Please design the beam that ties the two sides of an outdoor robot's frame together. The side members are steel tubes, 60 mm high, with inner faces 460 mm apart. Your beam joins them square, level with them at top and bottom.

Measured from its middle, the battery box hangs from its underside on M6 screws at 0 and 140 mm to each side. The electronics tray stands on its top on rubber mounts with M6 studs, 190 mm to each side. The battery is 11 kg, shared by two such beams.

The load that matters is a wheel hitting a kerb sideways. It puts up to 1,035 N m into one end, bending the beam in its upright plane. The frame lives outdoors under the body. We need 120 a year.

The end moment decides this part; the battery hardly counts. I use S355 rectangular tube, 60 × 30 mm with a 2 mm wall, standing upright. It matches the height of the side members and can be welded to them all round.

It is sawn square to 460 mm, so it fills the gap between the inner faces. The worst section is at the upper holes, 40 mm from each end, where the top wall loses 9 mm of its width. Even with the full 1,035 N m there, the stress is about 240 MPa, below the 355 MPa yield.

A 2 mm wall is too thin for a useful M6 thread. All five holes are therefore 9 mm, for rivet nuts: three below at 0 and ±140 mm, two above at ±190 mm. They need access from one side only. The beam is coated after welding.

CAD program (CadQuery, mm):

```python
"""Cross beam."""

import cadquery as cq

SIDES = (1, -1)
RIVET_NUT_HOLE = 9
BEAM_W = 30
BEAM_H = 60
BEAM_WALL = 2
BEAM_CORNER = 2  # a tube's outer radius in walls, EN 10219
LONG_X = 245
BELLY_SCREW_X = (-140, 0, 140)
CROSS_LENGTH = 2 * LONG_X - BEAM_W
CROSS_BELOW = [(0, x) for x in BELLY_SCREW_X]
MOUNT_X = 190
CROSS_ABOVE = [(0, s * MOUNT_X) for s in SIDES]
length = CROSS_LENGTH
below = CROSS_BELOW
above = CROSS_ABOVE
wall = BEAM_WALL

bore = (
    cq.Workplane("XZ")
    .rect(BEAM_W - 2 * wall, BEAM_H - 2 * wall)
    .extrude(length / 2, both=True)
    .edges("|Y")
    .fillet((BEAM_CORNER - 1) * wall)
)
tube = (
    cq.Workplane("XZ")
    .rect(BEAM_W, BEAM_H)
    .extrude(length / 2, both=True)
    .edges("|Y")
    .fillet(BEAM_CORNER * wall)
    .cut(bore)
)
tube = (
    tube.copyWorkplane(cq.Workplane("XY", origin=(0, 0, -BEAM_H / 2)))
    .pushPoints(below)
    .circle(RIVET_NUT_HOLE / 2)
    .cutBlind(2 * wall)
)
tube = (
    tube.copyWorkplane(cq.Workplane("XY", origin=(0, 0, BEAM_H / 2)))
    .pushPoints(above)
    .circle(RIVET_NUT_HOLE / 2)
    .cutBlind(-2 * wall)
)

result = tube
```
